Face and cell compartment of a toy locomotive, 64 mm wide; 100 a year, indoors. In mm: x from the centre, y back from the nose, z above the table.
- Chassis below, z 40.6: 2.5 x 8 screws through 2 mm at (±25.4, 8.6), (±26.4, 60), (±26.4, 80).
- Motor rises to z 45 within x ±9.5, y 55 to 82, and to z 42 within x ±6.5 back to y 87.
- Ultrasonic board 45 x 20: cans 16 across, 12 long, at x ±13; holes at ±20.5, ±8.2 from its middle. A finger pushes one can with 70 N.
- Two cell holders, 21 x 78, at x ±10.7 from y 17.5, undersides z 48; 2 mm screws at y 28.7 and 84.3.
- Cell cover: 46.4 wide, sides down to z 59 on the fences; seats at z 71.2, 2.5 mm screws at (±26.4, 56).
- Lid: rests at z 76.4, held by 4 x 2 magnets at (±27, 10), each shut in by a glued plug; its notch is 16.6 wide, up to z 86.3.
- Three 5 mm lamps face forward, one in the notch.
- Rear shell: joins at y 87.
- Wires run aft along both sides. The motor's leads come up through a 5 x 8 opening in the chassis at (26.9, 69).

A push on one eye tries to tear the ultrasonic board off its screws: 70 N at x 13 puts about 57 N on the nearer pair. Those screws therefore go 4.4 mm into pillars that are one with a 5.4 mm nose wall; the flanks are 2.4.

It is printed in PLA, upright on its floor. The ledges under the cover's screws and behind the lamp tower slope at 45 degrees and need no support; the eyes do. The lamp bores are drilled round afterwards.

Each magnet slides in from behind under a 0.6 mm skin, so the lid's pull bears on plastic. Pads 5.4 mm high lift the holders over the motor, which comes up through an opening in the floor. Low fences beside the holders leave channels of 5.4 mm for the wires. At the joint the wall is halved into a 3 mm lap with 0.2 mm of play.

CAD program (build123d, mm):

```python
"""Front shell."""

import functools
import math
from build123d import *

SIDES = (-1, 1)
UP, DOWN, AFT, FORE = (0, 0, 1), (0, 0, -1), (0, 1, 0), (0, -1, 0)
CUT = Mode.SUBTRACT
PLAY = 0.2  # between printed faces that are pushed together
LEAD_IN = 0.4
HALF, LENGTH = 32, 142
DECK_Z = 40.6
BROW_Z = 67
RIM_Z = 76.4
ROOF_Z = 94.4
CREASE_X, SWEEP, TAIL_R = 25.8, 12, 3  # the flat nose ends in a crease and sweeps into the flank
WALL = 2.4
PLATE = 2
INNER_X, INNER_Y = HALF - WALL, LENGTH - WALL
FLOOR_Z = DECK_Z + PLATE
SEAM_Y, LAP = 87, 3  # lid and front shell end here; the shells' half lap
SMALL = (2, 6, 3.8, 1.66)
LARGE = (2.5, 8, 4.8, 2.07)
SMALL_PILOT = 1.6
SMALL_BOSS = 5
LARGE_PILOT = 2
LARGE_BOSS = 6.4
BOX_W = 18.8
FRAME_X = (BOX_W / 2 + 0.1, 12.5)  # inner and outer face of the chassis's two frames, on either side of the motor
FLOOR_BAY_Y = (55, 81.8)
COLLAR_BAY = 13
FRONT_SCREWS = [(s * x, y) for s in SIDES for x, y in ((25.4, 8.6), (26.4, 60), (26.4, 80))]
SHELL_BOSS_Z = DECK_Z + 7.6
NOSE_WALL, BROW_BACK, BROW_RISE, BROW_INSET = 5.4, 2.3, 0.6, 0.3
EYE_X, EYE_Z, EYE_BORE, RING_D, RING_OUT = 13, 54.5, 16.4, 22.4, 1.5
LAMP_X, LAMP_Z, LAMP_BOSS_D, LAMP_BOSS_Y = 19.3, 72, 8.4, 0.2
TOP_LAMP_Z, TOP_BOSS_D, TOP_BOSS_Y, TOP_SEAT_Y = 81, 9.2, 1.4, 6.5
LED_D = 5
LED_BORE = 5.2
LED_FLANGE = (5.8, 1)
TOWER_HALF = (8, 6.2)
TOWER_Z = 86
TOWER_R = 3
TOWER_BACK = 8.6
BLOCK_X = 23.9
BLOCK_Y = 15.2
MAGNET_D, MAGNET_H, MAGNET_X, MAGNET_Y, MAGNET_SKIN = 4, 2, 27, 10, 0.6  # each magnet lies under a skin, behind a plug
MAGNET_Z = (RIM_Z - MAGNET_SKIN - MAGNET_H, RIM_Z + MAGNET_SKIN)
TOP_Y = (7.4, 140)
DOOR = (16, 26.5, RIM_Z, 91)
HOLDER_X, HOLDER_Y, HOLDER_Z, HOLDER_SCREWS = 10.7, 17.5, FLOOR_Z + 5.4, (11.2, 66.8)
PAD_W = 8
COVER_X = 23.2
COVER_Z = 71.2
COVER_SCREW = (26.4, 56)
FENCE_X, FENCE_T, FENCE_Y, FENCE_Z = 22.6, 1.6, (28, 76), 59  # walls of the side channels
CHANNEL_X = (FENCE_X + FENCE_T + INNER_X) / 2
FEED_Y, FEED = 69, (5, 8)  # the motor leads' way up
SONAR_Y = 10.6
SONAR_HOLES = (20.5, 8.2)


def slab(x, y, z, mode=Mode.ADD):
    """A block between two places on each axis."""
    with Locations((sum(x) / 2, sum(y) / 2, sum(z) / 2)):
        Box(abs(x[1] - x[0]), abs(y[1] - y[0]), abs(z[1] - z[0]), mode=mode)


def about(middle, size):
    return middle - size / 2, middle + size / 2


def peg(d, at, way, length, mode=Mode.ADD):
    """A cylinder from a point along a direction."""
    with Locations(Plane(origin=at, z_dir=way)):
        Cylinder(d / 2, length, align=(Align.CENTER, Align.CENTER, Align.MIN), mode=mode)


def bore(d, at, way, depth, lead_in=LEAD_IN):
    """A hole with a chamfered mouth."""
    peg(d, at, way, depth, CUT)
    with Locations(Plane(origin=at, z_dir=way)):
        Cone(d / 2 + lead_in, d / 2, lead_in, align=(Align.CENTER, Align.CENTER, Align.MIN), mode=CUT)


def outline(plane, points, r=0, corners=None):
    """A polygon on a plane, with all or some corners rounded."""
    with BuildSketch() as sketch:
        with BuildLine():
            Polyline(*points, close=True)
        make_face()
        if r:
            fillet([v for v in sketch.vertices() if any(math.dist((v.X, v.Y), p) < 1e-6 for p in corners or points)], r)
    return plane * sketch.sketch


def oblong(plane, u, v, r=0):
    return outline(plane, [(u[0], v[0]), (u[1], v[0]), (u[1], v[1]), (u[0], v[1])], r)


def plan(z, half=HALF, crease=CREASE_X, nose=0, sweep=SWEEP, tail=LENGTH, r=TAIL_R):
    """The body's outline at one height."""
    with BuildSketch(Plane.XY.offset(z)) as sketch:
        with BuildLine():
            Line((-crease, nose), (crease, nose))
            for s in SIDES:
                TangentArc((s * half, nose + sweep), (s * crease, nose), tangent=(0, -1))
                Line((s * half, nose + sweep), (s * half, tail - r))
                TangentArc((s * half, tail - r), (s * (half - r), tail), tangent=(0, 1))
            Line((r - half, tail), (half - r, tail))
        make_face()
    return sketch.sketch


def room(z, nose):
    """The outline inside the walls."""
    return plan(z, INNER_X, CREASE_X - 1, nose, SWEEP - WALL, INNER_Y, TAIL_R - WALL)


def across(y):
    """The plane with x and z as its axes; its normal points to the nose."""
    return Plane.XZ.offset(-y)


def along(x):
    """The plane with y and z as its axes."""
    return Plane.YZ.offset(x)


def magnet_slot(x, z):
    """A slot from behind, with a round end, for a magnet and its plug."""
    peg(MAGNET_D + PLAY, (x, MAGNET_Y, z), UP, MAGNET_H + PLAY, CUT)
    slab(about(x, MAGNET_D + PLAY), (MAGNET_Y, BLOCK_Y), (z, z + MAGNET_H + PLAY), CUT)


@functools.cache
def tub():
    """Front and rear shell in one, before they are split."""
    with BuildPart() as part:
        extrude(plan(DECK_Z), RIM_Z - DECK_Z, dir=UP)
        # Brow: above a ledge the face steps back, as far round as y 16, where the lid's doors begin
        with BuildPart(mode=Mode.PRIVATE) as brow:
            ledge = [(-1, BROW_Z), (0, BROW_Z), (BROW_BACK, BROW_Z + BROW_RISE), (DOOR[0], BROW_Z + BROW_RISE), (DOOR[0], RIM_Z), (-1, RIM_Z)]
            extrude(outline(along(0), ledge), HALF + 1, both=True)
            extrude(plan(BROW_Z, HALF - BROW_INSET, nose=BROW_BACK), RIM_Z - BROW_Z, dir=UP, mode=CUT)
        add(brow.part, mode=CUT)
        extrude(room(FLOOR_Z, NOSE_WALL), RIM_Z - FLOOR_Z, dir=UP, mode=CUT)
    return part.part


def tower_outline(y, gap=0):
    """The lamp tower, or with a gap the lid's notch over it."""
    top = [(s * (TOWER_HALF[1] + gap), TOWER_Z + gap) for s in (1, -1)]
    return outline(across(y), [(-TOWER_HALF[0] - gap, RIM_Z), (TOWER_HALF[0] + gap, RIM_Z), *top], TOWER_R + gap, top)


def lamp_boss(d, front, length):
    """A round boss that points to the nose, with a soft front edge."""
    with BuildPart(mode=Mode.PRIVATE) as part:
        peg(d, (0, front, 0), AFT, length)
        fillet(part.edges().group_by(Axis.Y)[0], (d - LED_D) / 2 - 0.3)
    return part.part


with BuildPart() as part:
    add(tub())
    slab((-HALF, HALF), (SEAM_Y + LAP, LENGTH), (DECK_Z, RIM_Z), CUT)
    slab((-INNER_X, INNER_X), (SEAM_Y, LENGTH), (DECK_Z, RIM_Z), CUT)
    for s in SIDES:
        slab((s * INNER_X, s * (HALF - WALL / 2 + PLAY / 2)), (SEAM_Y, LENGTH), (DECK_Z, RIM_Z), CUT)
    # Lamp tower; its face leans with the lid's
    with BuildPart(mode=Mode.PRIVATE) as tower:
        extrude(tower_outline(TOWER_BACK), TOWER_BACK - BROW_BACK, dir=FORE)
        extrude(outline(along(0), [(BROW_BACK, RIM_Z), (TOP_Y[0], ROOF_Z), (0, ROOF_Z), (0, RIM_Z)]), HALF, both=True, mode=CUT)
    add(tower.part)
    corbel = [(NOSE_WALL, RIM_Z), (TOWER_BACK, RIM_Z), (NOSE_WALL, RIM_Z - TOWER_BACK + NOSE_WALL)]
    extrude(outline(along(0), corbel), TOWER_HALF[0], both=True)
    with Locations((0, 0, TOP_LAMP_Z)):
        add(lamp_boss(TOP_BOSS_D, TOP_BOSS_Y, TOP_SEAT_Y - TOP_BOSS_Y))
    bore(LED_FLANGE[0] + 2 * PLAY, (0, TOWER_BACK, TOP_LAMP_Z), FORE, TOWER_BACK - TOP_SEAT_Y)
    peg(LED_BORE, (0, TOP_SEAT_Y, TOP_LAMP_Z), FORE, TOP_SEAT_Y, CUT)
    for s in SIDES:
        # Corner post with the magnet's slot, and the pillar that two corners of the ultrasonic board are screwed to
        post = [(BLOCK_X, NOSE_WALL - 1), (CREASE_X, NOSE_WALL - 1), (INNER_X + 0.5, MAGNET_Y), (INNER_X + 0.5, BLOCK_Y), (BLOCK_X, BLOCK_Y)]
        extrude(outline(Plane.XY.offset(FLOOR_Z), [(s * x, y) for x, y in post]), RIM_Z - FLOOR_Z, dir=UP)
        slab((s * (SONAR_HOLES[0] - SMALL_BOSS / 2), s * BLOCK_X), (NOSE_WALL, SONAR_Y), (FLOOR_Z, EYE_Z + SONAR_HOLES[1] + SMALL_BOSS / 2))
        for j in SIDES:
            bore(SMALL_PILOT, (s * SONAR_HOLES[0], SONAR_Y, EYE_Z + j * SONAR_HOLES[1]), FORE, SMALL[1])
        magnet_slot(s * MAGNET_X, MAGNET_Z[0] - PLAY)
        # Eye with its ring
        with BuildSketch(Plane.XY.offset(EYE_Z)):
            with BuildLine():
                crest = (s * EYE_X + EYE_BORE / 2 + 0.5, -RING_OUT)
                Polyline(crest, (s * EYE_X, -RING_OUT), (s * EYE_X, 0), (s * EYE_X + RING_D / 2, 0))
                TangentArc(crest, (s * EYE_X + RING_D / 2, 0), tangent=(1, 0))
            make_face()
        revolve(axis=Axis((s * EYE_X, 0, EYE_Z), AFT))
        peg(EYE_BORE, (s * EYE_X, SONAR_Y, EYE_Z), FORE, SONAR_Y + RING_OUT, CUT)
        bore(EYE_BORE, (s * EYE_X, NOSE_WALL, EYE_Z), FORE, 1)
        # Outer lamp, on a web that closes the crack above the ledge
        slab(about(s * LAMP_X, LED_D), (BROW_BACK / 3, BROW_BACK), (BROW_Z, LAMP_Z))
        with Locations((s * LAMP_X, 0, LAMP_Z)):
            add(lamp_boss(LAMP_BOSS_D, LAMP_BOSS_Y, BROW_BACK + 0.5))
        peg(LED_BORE, (s * LAMP_X, NOSE_WALL, LAMP_Z), FORE, NOSE_WALL, CUT)
        # Side channel, and over it a corbel for the cell cover's screw
        slab((s * FENCE_X, s * (FENCE_X + FENCE_T)), FENCE_Y, (FLOOR_Z, FENCE_Z))
        inside, depth = COVER_X + 2 * PLAY, LARGE[1] - PLATE + 0.6
        corbel = [(INNER_X, COVER_Z), (inside, COVER_Z), (inside, COVER_Z - depth), (INNER_X, COVER_Z - depth - INNER_X + inside)]
        extrude(outline(across(COVER_SCREW[1]), [(s * x, z) for x, z in corbel]), LARGE_BOSS / 2, both=True)
        bore(LARGE_PILOT, (s * COVER_SCREW[0], COVER_SCREW[1], COVER_Z), DOWN, depth)
    # Pads under the cell holders
    for y in HOLDER_SCREWS:
        for s in SIDES:
            slab(about(s * HOLDER_X, PAD_W), about(HOLDER_Y + y, SMALL_BOSS), (FLOOR_Z, HOLDER_Z))
            bore(SMALL_PILOT, (s * HOLDER_X, HOLDER_Y + y, HOLDER_Z), DOWN, SMALL[1])
    # Bosses for the screws from the chassis, and openings for the motor and its leads
    for x, y in FRONT_SCREWS:
        if y > SWEEP:
            slab((x - math.copysign(LARGE_BOSS / 2, x), math.copysign(INNER_X, x)), about(y, LARGE_BOSS), (FLOOR_Z, SHELL_BOSS_Z))
        else:
            slab(about(x - math.copysign(LARGE_BOSS / 4, x), LARGE_BOSS / 2), (NOSE_WALL, SONAR_Y), (FLOOR_Z, SHELL_BOSS_Z))
        bore(LARGE_PILOT, (x, y, DECK_Z), UP, LARGE[1] - PLATE + 0.6)
    slab((-FRAME_X[0], FRAME_X[0]), FLOOR_BAY_Y, (DECK_Z, FLOOR_Z), CUT)
    slab(about(0, COLLAR_BAY), (FLOOR_BAY_Y[1], SEAM_Y), (DECK_Z, FLOOR_Z), CUT)
    extrude(oblong(Plane.XY.offset(DECK_Z), about(CHANNEL_X, FEED[0]), about(FEED_Y, FEED[1]), 2), PLATE, dir=UP, mode=CUT)

result = part.part
```
